Each front corner of a 45 kg robotic mower rests on a swivelling caster, and this piece joins its wheel to its stem; 800 a year. Taking the ground under the swivel axis as datum, the stainless stem's shoulder sits 128 mm up, with a 13.8 mm spigot below it; the wheel is 120 mm across and 44 mm wide, turns on an M8 bolt 30 mm behind the swivel axis, and needs 9 mm for a spacer on each side. Shocks bring 185 N upward and 100 N sideways at the ground, and the piece must turn full circle below screw heads at 135 mm, in wet grass.

A U bent from one strip needs no welds at its corners. I use 4 mm stainless 304, since the stem is stainless and is welded in.

The inside width is 44 + 2 x 9 = 62 mm. The top lies at the stem's shoulder, 7 mm under the screw heads, and nearly 5 mm stays between wheel and top plate. The legs lean back to put the bolt 30 mm behind the swivel, so the wheel trails.

The side load decides most of the thickness. At the top plate 100 N acts about 125 mm up, or 6.25 N m for each half, and the upward load adds 92.5 x 33 = 3.05 N m. The strip is weakest beside the stem's hole, with 26 mm left: 9,300 / (26 x 4² / 6) = 134 MPa, under the 205 MPa yield. The legs taper, as the bending does.

A 14 mm hole takes the spigot and 8.2 mm holes the bolt. The legs are longer than the U is wide, so the second bend needs a gooseneck punch.

The part in FreeCAD (millimetres):

```python
"""Caster fork. Its top is z = 0; the wheel trails toward +x."""

import FreeCAD as App
import Part
from FreeCAD import Vector


def rounded_block(width, bottom, top, radius):
    """A block along x, centred on y = 0, with its two upper long edges rounded."""
    block = Part.makeBox(120, width, top - bottom, Vector(-60, -width / 2, bottom))
    edges = [e for e in block.Edges
             if abs(e.CenterOfMass.x) < 1e-6 and abs(e.CenterOfMass.z - top) < 1e-6]
    return block.makeFillet(radius, edges)


TRAIL = 30
CASTER_R = 60
CASTER_W = 44
FORK_T, FORK_TOP, FORK_IN = 4, 128, CASTER_W + 18

axle = CASTER_R - FORK_TOP

# Bent strip, with an inner radius of 4
outer = rounded_block(FORK_IN + 2 * FORK_T, axle - 20, 0, 4 + FORK_T)
inner = rounded_block(FORK_IN, axle - 20, -FORK_T, 4)
fork = outer.cut(inner)

# Side outline
points = [(-20, 1), (-20, -18), (TRAIL - 8, axle - 11), (TRAIL + 15, axle - 11), (20, -18), (20, 1)]
outline = Part.makePolygon([Vector(px, -40, pz) for px, pz in points + points[:1]])
side = Part.Face(outline).extrude(Vector(0, 80, 0))
corners = [e for e in side.Edges if abs(e.CenterOfMass.y) < 1e-6 and e.CenterOfMass.z < 0]
side = side.makeFillet(10, corners)
side = side.cut(Part.makeCylinder(4.1, 80, Vector(TRAIL, -40, axle), Vector(0, 1, 0)))

fork = fork.common(side)
fork = fork.cut(Part.makeCylinder(7, 10, Vector(0, 0, -5)))

result = fork
Part.show(result)
```
